Last arbor of a mileage counter: it turns once in a hundred miles and carries a pointer over a dial. Heights are in mm, from the upper face of the lower plate.

- Lower plate: 1.9 thick, hole 3.00.
- Top plate: 18.0 to 19.9, hole 4.00.
- Driving wheel: bore 4.5, hub 8 across and 5 long, pressed on from below; its place is 10.8 to 15.8.
- Pointer: a slit, springy eye of 3.00, 1.52 thick, with its underside at 24.9. It is pushed on by hand, grips by friction and comes off again when the dial is fitted.

End play should be 0.1 to 0.3. The only real load is the push when the pointer goes on. The top end stands in the open, in salt air. 600 a year.

All steps are round and on one axis, so this is a single turned piece of free-cutting brass, 28.7 mm long.

From below: a 2.95 mm foot, then a 4.3 mm length over which the wheel slides freely, then a 4.54 mm knurled seat. The seat starts 1 mm before the hub's place, so the hub is held over its full length. A 5.7 mm collar stops the wheel at 15.8 mm.

The collar's upper face and the foot's shoulder are 17.8 mm apart, which leaves 0.2 mm of end play between the plates, with 0.1 mm to spare either way for the arbor and the plates together. At 17.7 mm the play would be 0.3 mm, the very top of the 0.1 to 0.3 mm allowed, and an arbor turned slightly short would have too much. The push on the pointer goes down through the foot's shoulder into the lower plate, not through the wheel.

The upper pivot is 3.95 mm and runs on above the plate to 24.9 mm, where its end is the pointer's seat. The tip is 3.02 mm, so the eye springs open by 0.02 mm. It stands 0.4 mm above the pointer.

The part in OpenSCAD (millimetres):

```openscad
// Hundreds arbor.

$fn = 96;

// on the shaft's diameter; along it, the middle of 0.1 to 0.3
RUN = 0.05;
TIGHT = 0.04;
END_PLAY = 0.2;
EDGE = 0.2;
SHEET = 1.9;
DECK = 10;
FLOOR = -8;  // upper face of the lower plate
TOP = DECK + SHEET;
WHEEL_L = 5;
HUNDREDS_Z = 2.8;
FOOT_D = 3;
PIVOT_D = 4;
SMALL_SEAT_D = 4.5;
BODY_D = 5.7;
TIP_D = 3;
HAND_Z = TOP + 5;
HAND_T = 1.52;
HAND_GRIP = 0.02;

// Outline [radius, z] of turned steps, each [diameter, where it ends], with the outer corners broken.
function stepped(start, steps, edge = EDGE) = [
    for (i = [0 : len(steps) - 1])
        let (
            d = steps[i][0],
            end = steps[i][1],
            z = i > 0 ? steps[i - 1][1] : start,
            before = i > 0 ? steps[i - 1][0] : 0,
            after = i < len(steps) - 1 ? steps[i + 1][0] : 0
        )
        each concat(
            d > before + 2 * edge
                ? [[d / 2 - edge, z], [d / 2, z + edge]]
                : [[d / 2, z + (d > before ? 0.6 : 0)]],  // a slight rise is a lead-in for a press fit
            d > after + 2 * edge
                ? [[d / 2, end - edge], [d / 2 - edge, end]]
                : [[d / 2, end]]
        )
];

SMALL_SEAT = SMALL_SEAT_D + TIGHT;
SHOULDER_Z = DECK - END_PLAY / 2;
FOOT_Z = FLOOR - SHEET;
FOOT = [FOOT_D - RUN, FLOOR + END_PLAY / 2];
HAND_PIVOT = [[PIVOT_D - RUN, HAND_Z], [TIP_D + HAND_GRIP, HAND_Z + HAND_T + 0.4]];
HUNDREDS_ARBOR = stepped(FOOT_Z, [
    FOOT,
    [SMALL_SEAT_D - 0.2, HUNDREDS_Z - 1],
    [SMALL_SEAT, HUNDREDS_Z + WHEEL_L],
    [BODY_D, SHOULDER_Z],
    each HAND_PIVOT
]);

module turned(outline) {
    rotate_extrude()
        polygon([
            [0, outline[0][1]],
            each outline,
            [0, outline[len(outline) - 1][1]]
        ]);
}

turned(HUNDREDS_ARBOR);
```
